The right strut of a walking aid hangs from a hip lever and pushes the thigh from the front. Datum: the hinge's middle; x outward, y forward, z up.

- Hinge: a 5.97 pin along y, 44 long. The lever's lug with its bushes and spring washers takes 25.2 along it, and is rounded to a radius of 6.
- The lever's shoulder is 7.5 above the pin. The strut must fold 25 degrees outward and 10 inward.
- Thigh: the pushing face curves on a radius of about 82 round a vertical axis at x = -82.5, y = 12, with its middle 204 below the pin.
- Two straps, 40 wide and 1.5 thick, close the cuff behind the thigh, one from each end of that face.
- Load: 40 N forward or backward at the face's middle, which lies 46 inward of the hinge.
- Mass counts, since the leg swings it. Sweat. 400 a year.

The push bends the stem and, with its 46 mm offset, twists it by 40 x 0.046 = 1.8 N m. A closed box resists both at low mass, so I mould the stem in PA6-GF30 with a 2.6 skin and zigzag ribs about 2 thick with their draft, open toward the leg, with a rebate for a bonded lid.

Just under the fork the stem is 31 x 11. The moment there is 40 x 0.172 = 6.9 N m. Even the skin alone, about 28 wide between its bevels, with 2.6 x 28² / 6 = 340 mm³, would see only about 20 MPa.

The fork's ears have a radius of 7, which clears the shoulder by 0.5, so the strut folds until its flank meets the lever. The pin holes are moulded at 5.6 and reamed in line to 6.03, because moulded holes would not line up well enough.

Below, the stem widens into a plate 61 high and 4.4 thick on the thigh's curve. A strap slot stands at each end of it, the far one behind a 6 mm bar.

The model, in CadQuery:

```python
"""Right strut."""

import math
import cadquery as cq

DRAFT = 1
SEAM_PLAY = 0.2
KNUCKLE_T = 14
KNUCKLE_W = 44
SHOULDER_GAP = 7.5
LUG_R = 6
FORK_GAP = 25.2
FORK_HOLE, FORK_PARTING = 6.03, 2.5  # the holes as reamed in line
PLATE_R, PLATE_START_Y, PLATE_T, PLATE_Z = 82, 12, 4.4, (-234, -173)
STRUT_X = -0.5
STRUT_ROWS = [(-33.8, -8, 9.8, -8, 13.6, 0), (-32.5, -15, 8.5, -15, 12.6, 0), (-29, -23, 5, -23, 11.4, 0), (-27.5, -32, 3.5, -32, 11, 0.1),
              (-27.5, -47, 5, -47, 11, 0.4), (-26, -67, 11, -67, 10.5, 0.8), (-23, -87, 17, -87, 10, 1), (-19, -108, 23, -107, 9.5, 1),
              (-15, -132, 29, -127, 8.8, 1), (-11, -157, 35, -144, 7.2, 1), (-7, -183, 41, -156, 4.6, 1), (0, -210, 48, -164, PLATE_T, 1),
              (16, -231, 56, -169, PLATE_T, 1), (44, -234, 67, -172, PLATE_T, 1), (76, -234, 83, -173, PLATE_T, 1), (110, -234, 110, -173, PLATE_T, 1),
              (140, -234, 140, -173, PLATE_T, 1), (168, -234, 168, -173, PLATE_T, 1)]
STRUT_BEVEL, STRUT_SETBACK = 0.2, 0.2  # share of the thickness; draft of the edges
STRUT_SKIN, STRUT_RIB, STRUT_BAYS, LID_T, LID_RUN, LID_LAND = 2.6, 1.8, 6, 1.6, (0.4, 158), 0.6  # ribbed under a bonded lid
LID_RIM, LID_DRAFT = 1.3, 0.6  # the rim is bonded to the side walls, down to the stem's middle
OUTER_SLOT_U, INNER_SLOT_U, PLATE_BAR, STRAP_SLOT_H = (24, 31), (143, 152), 6, 42


def tan(a):
    return math.tan(math.radians(a))


def blend(rows, x):
    """The row at x on curves that pass through the given rows and never overshoot them."""
    k = min(max(sum(r[0] <= x for r in rows) - 1, 0), len(rows) - 2)
    h = rows[k + 1][0] - rows[k][0]
    t, out = (x - rows[k][0]) / h, []
    for i in range(1, len(rows[0])):
        rate = [(b[i] - a[i]) / (b[0] - a[0]) for a, b in zip(rows, rows[1:])]
        slope = [rate[0], *(2 * p * q / (p + q) if p * q > 0 else 0 for p, q in zip(rate, rate[1:])), rate[-1]]
        out.append((1 + 2 * t) * (1 - t) ** 2 * rows[k][i] + t * (1 - t) ** 2 * h * slope[k] + t * t * (3 - 2 * t) * rows[k + 1][i] + t * t * (t - 1) * h * slope[k + 1])
    return out


def on_plate(u, out=0, z=0, curl=1):
    """The point u along the thigh plate's middle line and that far outside it, from the hinge."""
    if u <= 0 or curl < 1e-3:
        return cq.Vector(STRUT_X + out, PLATE_START_Y + u, z)
    radius = PLATE_R / curl
    return cq.Vector(STRUT_X - radius + (radius + out) * math.cos(u / radius), PLATE_START_Y + (radius + out) * math.sin(u / radius), z)


STRUT_RUNS = [0]
for a, b in zip(STRUT_ROWS, STRUT_ROWS[1:]):
    STRUT_RUNS.append(STRUT_RUNS[-1] + (math.dist(a[:2], b[:2]) + math.dist(a[2:4], b[2:4])) / 2)


def on_strut(run, across, out=0, edge=0, deep=0):
    """A point of the strut: that far down its middle, that share of the way from the rear edge to the front one, the edges
    drawn in by `edge` past the bevel; out is a share of the thickness from the middle, and deep a distance inward from there."""
    u0, z0, u1, z1, thick, curl = blend([(s, *row) for s, row in zip(STRUT_RUNS, STRUT_ROWS)], run)
    margin = (STRUT_BEVEL * thick * (abs(out) > 0.3) + edge) / math.hypot(u1 - u0, z1 - z0)
    share = margin + (1 - 2 * margin) * across
    return on_plate(u0 + (u1 - u0) * share, out * thick - deep, z0 + (z1 - z0) * share, curl)


def even_spline(points):
    """Through evenly spaced points; lofts of such curves stay light."""
    return cq.Edge.makeSpline(points, parameters=list(range(len(points))))


def strut_section(run):
    """A slab with bevelled edges."""
    outer, inner = ([on_strut(run, k / 6, out) for k in range(7)] for out in (0.5, -0.5))
    front = [outer[-1], on_strut(run, 1, 0.24), on_strut(run, 1, -0.24, STRUT_SETBACK), inner[-1]]
    rear = [inner[0], on_strut(run, 0, -0.24, STRUT_SETBACK), on_strut(run, 0, 0.24), outer[0]]
    lines = lambda points: [cq.Edge.makeLine(a, b) for a, b in zip(points, points[1:])]
    return cq.Wire.assembleEdges([even_spline(outer), *lines(front), even_spline(inner[::-1]), *lines(rear)])


def strut_layer(outer, inner):
    """A layer along the stem between two surfaces (out, deep), wider than the stem."""
    sections = []
    for run in [LID_RUN[0] - 2.5 + (LID_RUN[1] - LID_RUN[0] + 10) * k / 24 for k in range(25)]:
        a, b = ([on_strut(run, k / 6, out, -5, deep) for k in range(7)] for out, deep in (outer, inner))
        sections.append(cq.Wire.assembleEdges([even_spline(a), cq.Edge.makeLine(a[-1], b[-1]), even_spline(b[::-1]), cq.Edge.makeLine(b[0], a[0])]))
    return cq.Solid.makeLoft(sections)


def lid_edges(count, edge, ends=0):
    """Points (y, z) down the rear and the front edge of the stem's inner face."""
    runs = [LID_RUN[0] + ends + (LID_RUN[1] - LID_RUN[0] - 2 * ends) * k / count for k in range(count + 1)]
    return [[on_strut(run, across, -0.5, edge).toTuple()[1:] for run in runs] for across in (0, 1)]


def lid_prism(play, draft=LID_DRAFT):
    """The lid's outline, that far inside its rebate; the draft narrows it into the stem."""
    sections = []
    for x in (-40, 20):
        inset = play + (x + KNUCKLE_T / 2) * tan(draft)
        rear, front = ([cq.Vector(x, y, z) for y, z in points] for points in lid_edges(24, LID_LAND + inset, inset))
        sections.append(cq.Wire.assembleEdges([even_spline(rear), cq.Edge.makeLine(rear[-1], front[-1]), even_spline(front[::-1]), cq.Edge.makeLine(front[0], rear[0])]))
    return cq.Solid.makeLoft(sections, True)


def lid_tray(play, more):
    """The lid with its rim, or, with a play of 0 and a little more depth, the room for it."""
    hollow = strut_layer((0.5, 0), (-0.5, -LID_T - more)).intersect(lid_prism(2 * SEAM_PLAY + LID_RIM - play, -LID_DRAFT))
    return strut_layer((0, -more), (-0.5, 3 * bool(more))).intersect(lid_prism(play)).cut(hollow)


def strut_hollows():
    """The lid's rebate, and the bays between the stem's zigzag ribs."""
    rear, front = lid_edges(4 * STRUT_BAYS + 4, LID_LAND)
    plans, bays, rear, front = [rear[:3] + front[2::-1]], [], rear[::2], front[::2]
    for k in range(1, 2 * STRUT_BAYS, 2):
        left, right = (rear, front) if k % 4 == 1 else (front, rear)
        plans += [[*left[k:k + 3], right[k]], [*right[k:k + 3], left[k + 2]]]
    for corners in plans:
        bay = (
            cq.Workplane("YZ", origin=(-16, 0, 0))
            .polyline(corners).close()
            .offset2D(-STRUT_RIB / 2, "intersection")
            .extrude(22, taper=0.6)
        )
        bays += bay.solids().vals()
    layer = strut_layer((0.5, STRUT_SKIN), (-0.5, 2))
    return [lid_tray(0, 0.03), *layer.intersect(cq.Compound.makeCompound(bays)).Solids()]


EAR_Y = (FORK_GAP + KNUCKLE_W) / 4
INNER_SLOT_AT = cq.Plane(
    origin=on_plate(INNER_SLOT_U[1], 0, sum(PLATE_Z) / 2) - cq.Vector(0, 15, 0), xDir=(-1, 0, 0), normal=(0, 1, 0)
)

strut = cq.Workplane(obj=cq.Solid.makeLoft([strut_section(STRUT_RUNS[-1] * k / 40) for k in range(41)]))

# the fork's round ears turn freely under the lever's shoulder
half, flank = KNUCKLE_T / 2, -SHOULDER_GAP - 1
strut = strut.union(
    cq.Workplane("XZ", origin=(0, KNUCKLE_W / 2, 0))
    .moveTo(-half, 0)
    .lineTo(-half, flank)
    .lineTo(2 - half, flank - 4)
    .lineTo(half - 2, flank - 4)
    .lineTo(half, flank)
    .lineTo(half, 0)
    .threePointArc((0, half), (-half, 0))
    .close()
    .extrude(KNUCKLE_W)
)

# the gap's floor has draft both ways from the parting
floor = -LUG_R - 0.7
strut = strut.cut(
    cq.Workplane("XZ", origin=(0, FORK_GAP / 2, 0))
    .polyline([(FORK_PARTING - 12, floor - 12 * tan(DRAFT)), (FORK_PARTING, floor), (FORK_PARTING + 12, floor - 12 * tan(DRAFT)), (10, 10), (-10, 10)])
    .close()
    .extrude(FORK_GAP)
)
strut = strut.cut(cq.Workplane("XZ", origin=(0, KNUCKLE_W / 2 + 1, 0)).circle(FORK_HOLE / 2).extrude(KNUCKLE_W + 2))
strut = strut.cut(cq.Workplane().newObject(strut_hollows()))

# a core in each ear's root, from the inner side
strut = strut.cut(
    cq.Workplane("YZ", origin=(-KNUCKLE_T / 2 - 0.5, 0, 0))
    .pushPoints([(-EAR_Y, -6.2), (EAR_Y, -6.2)])
    .circle(1)
    .extrude(KNUCKLE_T / 2 + 2.5, taper=0.6)
)

outer_slot_at = on_plate(sum(OUTER_SLOT_U) / 2, 0, sum(PLATE_Z) / 2)
strut = strut.cut(
    cq.Workplane(origin=(0, outer_slot_at.y, outer_slot_at.z))
    .box(30, OUTER_SLOT_U[1] - OUTER_SLOT_U[0], STRAP_SLOT_H + 2)
    .edges("|X").fillet(1.5)
)

# the inner slot, the notch behind its bar, and two round ears
wide, tip, high = INNER_SLOT_U[1] - INNER_SLOT_U[0], STRUT_ROWS[-1][0] - INNER_SLOT_U[1] - 2, (PLATE_Z[1] - PLATE_Z[0]) / 2
strut = strut.cut(
    cq.Workplane(INNER_SLOT_AT)
    .polyline([(0, -STRAP_SLOT_H / 2), (0, STRAP_SLOT_H / 2), (4 - wide, STRAP_SLOT_H / 2), (-wide - 1.5, 0), (4 - wide, -STRAP_SLOT_H / 2)])
    .close()
    .extrude(30)
    .edges("|Y").edges(">>X[-2]").fillet(2)
    .edges("|Y").edges(">X").fillet(55)
)

notch = cq.Workplane(INNER_SLOT_AT).center(20, 0).rect(40, 2 * high + 10).extrude(30)
notch = notch.cut(cq.Workplane(INNER_SLOT_AT).center(PLATE_BAR / 2, 0).rect(PLATE_BAR, STRAP_SLOT_H + 1).extrude(30))
for s in (-1, 1):
    notch = notch.cut(
        cq.Workplane(INNER_SLOT_AT)
        .polyline([(0, s * STRAP_SLOT_H / 2), (tip - 3, s * STRAP_SLOT_H / 2), (tip - 0.5, s * (high - 4)), (tip - 10, s * (high + 1)), (0, s * (high + 1))])
        .close()
        .extrude(30)
        .edges("|Y").edges("<<X[-1] or <<X[-2]").fillet(3)
    )
strut = strut.cut(notch)

result = strut
```
